A tape deck winds both ways with a single drive shaft on a swinging arm. The gear on that shaft is wanted, 200,000 a year.

- On one side it drives an idler of 20 teeth, on the other a reel of 30 teeth. Their centres are 27.5 mm apart, and the shaft swings on the line between them. How far it swings follows from this gear.
- Both gears are module 0.6, 20 degrees, with teeth at 0.2 to 3.2 mm above the deck plate.
- In mesh with one, it must clear the other's tips by at least 0.8 mm, because the arm's bearings have play.
- The steel shaft is 2.5 across and ends 7 above the plate. The arm's face is at 0.2.
- It has to turn with the shaft at 3.6 N mm.
- It must run quietly and without oil.

The number of teeth is the real choice. With 17, the shaft sits 11.1 mm from the idler or 14.1 mm from the reel, and the gear clears the other one's tips by 1.1 mm. With 18 that falls to 0.5 mm, too little. With 16 the teeth start to be undercut at 20 degrees. So it is 17, and the shaft swings 2.4 mm: 2.3 mm for the gears and 0.1 mm against the bearings' play.

Moulded acetal runs dry and quietly against the other gears. The load is 3.6 / 5.1 = 0.7 N on a tooth, so 3 mm of width is plenty. The teeth lie at 0.4 to 3.4 mm, which keeps them 0.2 mm off the arm and still gives 2.8 mm of contact. They are thinned by 0.05 mm for backlash.

A 5.5 mm boss lengthens the bore to 6.6 mm, up to the shaft's end. The bore is 2.42 mm, so the gear is simply pressed on and needs no key or screw.

CAD program (FreeCAD, mm):

```python
"""Pinion."""

from math import acos, cos, degrees, pi, radians, sin, tan

import FreeCAD as App
import Part
from FreeCAD import Vector

MODULE = 0.6
PINION_TEETH = 17
TIGHT = 2.42


def turned(r, angle):
    a = radians(angle)
    return Vector(r * cos(a), r * sin(a), 0)


def gear(teeth, width, backlash=0.1):
    """A 20 degree involute gear with a tooth on +x."""
    pitch, pressure = MODULE * teeth / 2, radians(20)
    base, root, tip = pitch * cos(pressure), pitch - 1.25 * MODULE, pitch + MODULE
    roll = lambda r: tan(acos(min(base / r, 1))) - acos(min(base / r, 1))
    half = lambda r: degrees((pi * MODULE - backlash) / 4 / pitch + roll(pitch) - roll(r))
    flanks = [
        [[turned(r, 360 * k / teeth + s * half(r)) for r in (root, pitch, tip)] for s in (-1, 1)]
        for k in range(teeth)
    ]
    edges = []
    for k in range(teeth):
        up, down = flanks[k]
        edges += [
            Part.LineSegment(flanks[k - 1][1][0], up[0]).toShape(),
            Part.Arc(up[0], up[1], up[2]).toShape(),
            Part.LineSegment(up[2], down[2]).toShape(),
            Part.Arc(down[2], down[1], down[0]).toShape(),
        ]
    return Part.Face(Part.Wire(edges)).extrude(Vector(0, 0, width))


pinion = gear(PINION_TEETH, 3.0).translated(Vector(0, 0, 0.4))
pinion = pinion.fuse(
    Part.makeCone(5.5 / 2, 5.5 / 2 - 3.6 * tan(radians(0.6)), 3.6, Vector(0, 0, 3.4))
)
pinion = pinion.cut(Part.makeCylinder(TIGHT / 2, 7))

result = pinion
Part.show(result)
```
